Cooling air for a drone's twin-cylinder engine must pass down through the cylinder fins. A level metal baffle on the engine guides it, but stops 3 to 4 mm short of the cowl, because the engine shakes on rubber mounts. This part closes that gap and the one round the crankcase.

Datum: the crankshaft's axis and the engine's front face.
- Cowl inside: about 340 mm wide at 10 mm ahead of the face, 309 mm at 123 mm behind it.
- Crankcase: 80 mm wide for the first 10 mm, then 84 mm, narrowing to 62 mm from 108 to 122 mm.
- Ends: the engine's mounting plate stands 10 mm ahead of the face, and the baffle turns up into a rear wall from 123 mm behind it. Between plate and engine the baffle is cut away, and the sheet closes that slot too.
- Cylinder fins: 78 mm across, from 52 to 125.5 mm out from the axis, centred 65.5 mm behind the face on one side and 51.5 mm on the other. They run hot. Inside them is the cylinder's foot, 60 mm across, and outside them the plug, 16 mm across, which ends 143 mm out.
- Four M4 button heads, 7.6 mm across, stand on the baffle at 50 mm each side, 5 and 113 mm behind the face.
- 24 a year.

The seal has to bend with every shake and live beside hot cylinders, so it is silicone. A flat sheet lying on the baffle does the whole job, and a laser cuts it without a die, which suits 24 a year.

At 1.5 mm the sheet is stiff enough to bridge the gap as a lip, and soft enough to give way when the engine moves. Its outer edge follows the cowl's inside and is 5.2 mm oversize on each side. The engine has 3 mm to move in: with only 0.2 mm to spare, any larger shake would draw the lip off the cowl on one side and push it edge-on into the other, where so short a lip is squeezed instead of bending. The lip must be turned up by hand as the cowl goes on, because the cowl leans inward there and would push it down, where the cooling air blows it off. Turned up, it is pressed on by that air, and still overlaps by 2.2 mm when the engine has moved 3 mm away.

The inner edge follows the crankcase closely, including its taper at the rear. Ahead of and behind the cylinders it stays 3 mm clear, because the fins are the hottest place and air is meant to pass there anyway. It comes nearer at two places, 1.5 mm from the innermost fin and 2 mm from the plug's tip, but does not touch, as it moves with the engine. Four 9 mm holes go round the screw heads, so the sheet lies flat for bonding and the baffle can still be unscrewed. A closed front hole beside the forward cylinder would leave only 0.5 mm of sheet to that cylinder's opening, which would burn through or tear. So a cut 4 mm wide runs from the outer half of that hole into the opening; the baffle is whole beneath it, so no air is lost.

The model, in CadQuery, with the lip drawn flat, as it is cut:

```python
"""Baffle seal."""

import math
import cadquery as cq

FUSELAGE = tuple((*row, 0.035) for row in (
    (-640, 80, 460, 620, 540, 2, 2, 0),
    (-585, 122, 398, 630, 540, 2.2, 2, 0),
    (-500, 157, 325, 630, 535, 2.6, 2.2, 0),
    (-345, 173, 240, 619, 522, 2.8, 2.4, 0),
    (-150, 176, 200, 607, 508, 2.8, 2.7, 0.03),
    (50, 176, 196, 601, 486, 2.6, 2.9, 0.1),
    (150, 174, 205, 599, 444, 2.5, 2.9, 0.15),
    (250, 170, 220, 596, 404, 2.5, 2.9, 0.17),
    (400, 166, 237, 597, 380, 2.4, 2.8, 0.17),
    (640, 160, 236, 615, 372, 2.3, 2.7, 0.17),
    (800, 154, 230, 599, 366, 2.3, 2.6, 0.16),
    (955, 140, 229, 551, 358, 2.3, 2.5, 0.14),
    (1100, 108, 244, 476, 348, 2.2, 2.3, 0.1),
    (1190, 70, 272, 415, 341, 2.1, 2.1, 0.04),
    (1245, 33, 303, 369, 336, 2, 2, 0)))
SKIN = 1.4
FIREWALL_X, FIREWALL_T = -345, 0.5  # its front face
BEARER = (30, 15, 2)
PROP_Z = 540
MOUNT_L, ENGINE_PLATE_T, ENGINE_SPACER = 20, 4, 10
ENGINE_X = FIREWALL_X - FIREWALL_T - BEARER[2] - MOUNT_L - ENGINE_PLATE_T - ENGINE_SPACER
EXHAUST = (-440, 425)
BAFFLE_T = 0.8
BAFFLE_ENDS = (-33, 123)
BAFFLE_SCREWS = ((-50, 50), (5, 113))
BAFFLE_SEAL_T, BAFFLE_SEAL_LIP = 1.5, 5.2  # thickness, and how far the outer edge is drawn past the cowl's inside; this lip is turned up in place
CYLINDER_STAGGER, FIN_R = 7, 39


def grid(xs, ys):
    return [(x, y) for x in xs for y in ys]


def oblong(length, width, radius, x=0, y=0):
    return cq.Workplane("XY").center(x, y).rect(length, width).extrude(BAFFLE_SEAL_T).edges("|Z").fillet(radius)


def curvatures(rows):
    """Second derivatives of a natural spline through each column of the rows."""
    steps, out = [b[0] - a[0] for a, b in zip(rows, rows[1:])], []
    for column in zip(*rows):
        bend, carry = [0] * len(rows), [0] * len(rows)
        for i in range(1, len(rows) - 1):
            pivot = 2 * (steps[i - 1] + steps[i]) - steps[i - 1] * carry[i - 1]
            carry[i] = steps[i] / pivot
            bend[i] = (6 * ((column[i + 1] - column[i]) / steps[i] - (column[i] - column[i - 1]) / steps[i - 1]) - steps[i - 1] * bend[i - 1]) / pivot
        for i in range(len(rows) - 2, 0, -1):
            bend[i] -= carry[i] * bend[i + 1]
        out.append(bend)
    return out


def faired(rows, x):
    """Every column of the rows at x, and its slope there."""
    i = max([0] + [k for k, row in enumerate(rows[:-1]) if row[0] <= x])
    h = rows[i + 1][0] - rows[i][0]
    t = (x - rows[i][0]) / h
    columns = list(zip(rows[i], rows[i + 1], curvatures(rows)))
    return ([a + (b - a) * t + h * h / 6 * (m[i] * ((1 - t) ** 3 - 1 + t) + m[i + 1] * (t ** 3 - t)) for a, b, m in columns],
            [(b - a) / h + h / 6 * (m[i] * (1 - 3 * (1 - t) ** 2) + m[i + 1] * (3 * t * t - 1)) for a, b, m in columns])


def row_at(rows, x, depth=0):
    """The section at x, depth under the outside."""
    values, slopes = faired(rows, x)
    _, w, z0, z1, mid, above, below, crease, keel = values
    dw, d0, d1 = (depth * math.hypot(1, s) for s in slopes[1:4])
    return x, w - dw, z0 + d0, z1 - d1, mid, above, below, max(crease, 0), keel


def on_row(row, angle):
    """A point on the left half of a section: -90 at the keel, 0 at the chine, 90 at the crown."""
    x, w, z0, z1, mid, above, below, crease, keel = row
    high, n = (z1 - mid, above) if angle >= 0 else (z0 - mid, below)
    c, s = round(math.cos(math.radians(angle)), 12), abs(math.sin(math.radians(angle)))
    c, s = (v * (c ** n + s ** n) ** (-1 / n) for v in (c, s))
    return cq.Vector(x, w * c * (1 - crease * s), mid + high * s - math.copysign(keel * w * c * s, high))


def angle_on(row, z):
    """Where a section's side is at height z."""
    low, high = -90, 90
    while high - low > 0.001:
        middle = (low + high) / 2
        low, high = (middle, high) if on_row(row, middle).z < z else (low, middle)
    return low


def cylinder_outlines(gap):
    """Foot, fins and plug of both cylinders, seen from above."""
    return [oblong(length, 2 * (r + gap), 2, side * x, MUFFLER_Z + side * CYLINDER_STAGGER) for side in (1, -1) for length, r, x in ((20, 30, 46), (83, FIN_R, 92), (20, 8, 135))]


def cowl_plan(start, end):
    """The inside of the cowl on the baffle's deck, between two places along the crankshaft, and the lip beyond it."""
    edge = []
    for k in range(7):
        along = start + (end - start) * k / 6
        row = row_at(FUSELAGE, ENGINE_X - along, SKIN - BAFFLE_SEAL_LIP)
        edge.append((on_row(row, angle_on(row, PROP_Z + BAFFLE_T)).y, along))
    other = [(-x, y) for x, y in edge[::-1]]
    parameters = list(range(len(edge)))
    return (
        cq.Workplane("XY")
        .spline(edge, parameters=parameters)
        .lineTo(*other[0])
        .spline(other, parameters=parameters)
        .close()
    )


def make_baffle_seal():
    """Bonded on the baffle's deck with silicone adhesive; it lies against cowl and crankcase, and keeps off the hot fins.
    X runs to the left from the crankshaft's axis, Y aft from the engine's front face, and Z up from the baffle's top, 0.8 mm above that axis."""
    crankcase = [(40, 0), (40, 10), (42, 10), (42, 108), (31, 122), (31, 130)]
    seal = (
        cowl_plan(-ENGINE_SPACER, BAFFLE_ENDS[1])
        .extrude(BAFFLE_SEAL_T)
        .cut(
            cq.Workplane("XY")
            .polyline(crankcase + [(-x, y) for x, y in crankcase[::-1]])
            .close()
            .extrude(BAFFLE_SEAL_T)
        )
    )
    for outline in cylinder_outlines(3):
        seal = seal.cut(outline)
    return (
        seal
        .cut(cq.Workplane("XY").pushPoints(grid(*BAFFLE_SCREWS)).circle(9 / 2).extrude(BAFFLE_SEAL_T))
        # the front hole beside the forward cylinder runs on into its opening
        .cut(cq.Workplane("XY").center(-52, 12.5).rect(4, 15).extrude(BAFFLE_SEAL_T))
    )


MUFFLER_Z = ENGINE_X - EXHAUST[0]

result = make_baffle_seal()
```
